This is the lower of two plates that hold a camera drone's eight arms. Datum: the hub axis, with y fore and aft.

- Arms: 25 mm tubes every 45 degrees, one along y, axes 15 mm above the plate.
- Clamps: at radii 64 and 108 mm, 7.5 mm wide along the tube where they bear, with M3 screws 16 mm either side of it and nuts below. Each clamp has a rib, 7.5 x 20 mm and 1.4 mm high, that can locate in the plate.
- Posts: M3 screws at radius 43.5 mm, 22.5 degrees either side of y, fore and aft.
- Power board: M3 on a central 30.5 mm square, wires through the middle.
- Payload, 5 kg: M3 pairs 14 mm apart in x, centred at x ±42, y ±118 mm.

Worst load: a skidding landing lifts the nose arm with 300 N at radius 426 mm, shared with the upper plate. Used outdoors; every gram counts. 1,500 a year.

The landing puts 300 N x 318 mm = 95 N m on the nose arm's outer clamp, so strength decides the material: 2 mm 7075-T6 sheet, milled and anodised. At 82 N m I estimate up to 440 MPa with worn clamp preload, against a yield of 470. The full moment could leave a bend, so this needs a test.

The outline is 240 x 250 mm, with tabs fore and aft for the payload screws. Slots of 8 x 22 mm take the clamps' ribs. The central opening is 34 mm across flats, which leaves nearly 3 mm of metal to the board holes.

Mass comes off where nothing seats. There are eight windows between the arms with 6 mm corners, a slot under each tube, and sixteen pockets 1 mm deep in the underside. The pockets alone save about 33 g. They stop 7 mm short of each clamp's middle, so that nuts and clamps bear on full thickness, and leave 7 mm ribs between the arms.

The part in FreeCAD (millimetres):

```python
"""Lower centre plate."""

import math
import FreeCAD as App
import Part
from FreeCAD import Vector

ARMS = 8
BETWEEN_ARMS = 180 / ARMS
SHEET = 2
ROUTED_R = 2                      # corners of routed outlines
M3_HOLE = 3.4
CLAMP_W = 8
CLAMP_PITCH = 32
KEY_L = 20
KEY_SLOT = (CLAMP_W, KEY_L + 2)
CLAMP_RADII = (64, 108)
HUB_QUARTER = [(120, 26), (113, 33), (107, 54), (101, 68), (68, 101), (60, 111), (55, 125), (29, 125), (21, 118)]
HUB_CORNER_R, WINDOW_R = 3, 6
END_WINDOW = [(76, 7), (101, 17.5), (107, 11)]    # half of a window, along the line between two arms
SIDE_WINDOW = [(73, 6), (89, 15), (95, 9)]
END_WINDOWS = [a + k * BETWEEN_ARMS for a in (90, 270) for k in (-1, 1)]
SIDE_WINDOWS = [a + k * BETWEEN_ARMS for a in (0, 180) for k in (-1, 1)]
ARM_SLOT_R = 86
LOWER_SLOT = (27, 18)
LOWER_OPENING = 34
BOARD_HOLES = 30.5                # the 30.5 mm M3 square of distribution boards
HANGER_X, HANGER_Y, HANGER_PITCH = 42, 118, 14    # holes for payload rail hangers
POCKET_DEPTH, POCKET_R = 1, 4     # aluminium is heavier than carbon, so the undersides are pocketed
POCKET_LAND, POCKET_RIB, POCKET_W = 7, 7, 36      # full thickness each side of a clamp's middle and between arms; width under an arm
LOWER_POCKETS_FROM = 26
POST_R = 43.5
POST_ANGLES = END_WINDOWS         # beside the fore and aft tubes


def tan(degrees):
    return math.tan(math.radians(degrees))


def both_sides(half):
    """A closed outline, counter-clockwise, from its points on the +y side."""
    return [(x, -y) for x, y in half] + half[::-1]


def pair(x, y):
    return [(x, y), (x, -y)]


def polar(radius, degrees):
    return (radius * math.cos(math.radians(degrees)), radius * math.sin(math.radians(degrees)))


def rounded(points, radius):
    """A face from the corners of its outline, each rounded to the radius."""
    points = [Vector(x, y, 0) for x, y in points]
    corners = []
    for i, p in enumerate(points):
        back = (points[i - 1] - p).normalize()
        ahead = (points[(i + 1) % len(points)] - p).normalize()
        half_angle = back.getAngle(ahead) / 2
        reach = radius / math.tan(half_angle)
        middle = p + (back + ahead).normalize() * (radius / math.sin(half_angle) - radius)
        corners.append((p + back * reach, middle, p + ahead * reach))
    edges = []
    for i, (start, middle, end) in enumerate(corners):
        edges.append(Part.Arc(start, middle, end).toShape())
        edges.append(Part.LineSegment(end, corners[(i + 1) % len(corners)][0]).toShape())
    return Part.Face(Part.Wire(edges))


def octagon(across_flats, radius):
    corner_r = across_flats / 2 / math.cos(math.radians(BETWEEN_ARMS))
    return rounded([polar(corner_r, BETWEEN_ARMS + k * 360 / ARMS) for k in range(ARMS)], radius)


def slot_face(x, length, width):
    """A round-ended slot along x, centred on (x, 0)."""
    r = width / 2
    a, b = x - length / 2 + r, x + length / 2 - r
    return Part.Face(Part.Wire([
        Part.LineSegment(Vector(a, -r, 0), Vector(b, -r, 0)).toShape(),
        Part.Arc(Vector(b, -r, 0), Vector(b + r, 0, 0), Vector(b, r, 0)).toShape(),
        Part.LineSegment(Vector(b, r, 0), Vector(a, r, 0)).toShape(),
        Part.Arc(Vector(a, r, 0), Vector(a - r, 0, 0), Vector(a, -r, 0)).toShape(),
    ]))


def turned(shape, degrees):
    return shape.rotated(Vector(0, 0, 0), Vector(0, 0, 1), degrees)


def hole(x, y):
    return Part.makeCylinder(M3_HOLE / 2, SHEET, Vector(x, y, 0))


def hub_sector_holes():
    """The screws of one arm's two clamps."""
    return [p for r in CLAMP_RADII for p in pair(r, CLAMP_PITCH / 2)]


def hub_sector_cutouts(slot):
    """One arm's key slots and lightening slot."""
    w, l = KEY_SLOT
    keys = [rounded(both_sides([(r - w / 2, l / 2), (r + w / 2, l / 2)]), ROUTED_R) for r in CLAMP_RADII]
    return keys + [slot_face(ARM_SLOT_R, *slot)]


def hub_window(half):
    return rounded(both_sides(half), WINDOW_R)


def hub_sector_pockets(start):
    """One arm's two pockets, by their corners on the +y side: inboard of the clamps, and between them."""
    inner, outer = CLAMP_RADII
    rib = POCKET_RIB / 2 / math.cos(math.radians(BETWEEN_ARMS))
    return [[(r, r * tan(BETWEEN_ARMS) - rib) for r in (start, inner - POCKET_LAND)],
            [(r, POCKET_W / 2) for r in (inner + POCKET_LAND, outer - POCKET_LAND)]]


def hub_pocket(half):
    return rounded(both_sides(half), POCKET_R)


def hub_outline():
    half = HUB_QUARTER + [(-x, y) for x, y in HUB_QUARTER[::-1]]
    return rounded(half + [(-x, -y) for x, y in half], HUB_CORNER_R)


def lower_plate_holes():
    board = [p for x in (-BOARD_HOLES / 2, BOARD_HOLES / 2) for p in pair(x, BOARD_HOLES / 2)]
    return post_holes() + board + [p for x in (-HANGER_X, HANGER_X) for k in (-1, 1) for p in pair(x + k * HANGER_PITCH / 2, HANGER_Y)]


def post_holes():
    return [polar(POST_R, a) for a in POST_ANGLES]


arm_angles = [k * 360 / ARMS for k in range(ARMS)]

plate = hub_outline().extrude(Vector(0, 0, SHEET))

openings = [octagon(LOWER_OPENING, HUB_CORNER_R)]
for half, angles in ((END_WINDOW, END_WINDOWS), (SIDE_WINDOW, SIDE_WINDOWS)):
    openings += [turned(hub_window(half), angle) for angle in angles]
cutouts = hub_sector_cutouts(LOWER_SLOT)
openings += [turned(cutout, angle) for angle in arm_angles for cutout in cutouts]
plate = plate.cut([face.extrude(Vector(0, 0, SHEET)) for face in openings])

pockets = [hub_pocket(half).extrude(Vector(0, 0, POCKET_DEPTH)) for half in hub_sector_pockets(LOWER_POCKETS_FROM)]
plate = plate.cut([turned(pocket, angle) for angle in arm_angles for pocket in pockets])

holes = [turned(hole(x, y), angle) for angle in arm_angles for x, y in hub_sector_holes()]
holes += [hole(x, y) for x, y in lower_plate_holes()]
plate = plate.cut(holes)

result = plate
Part.show(result)
```
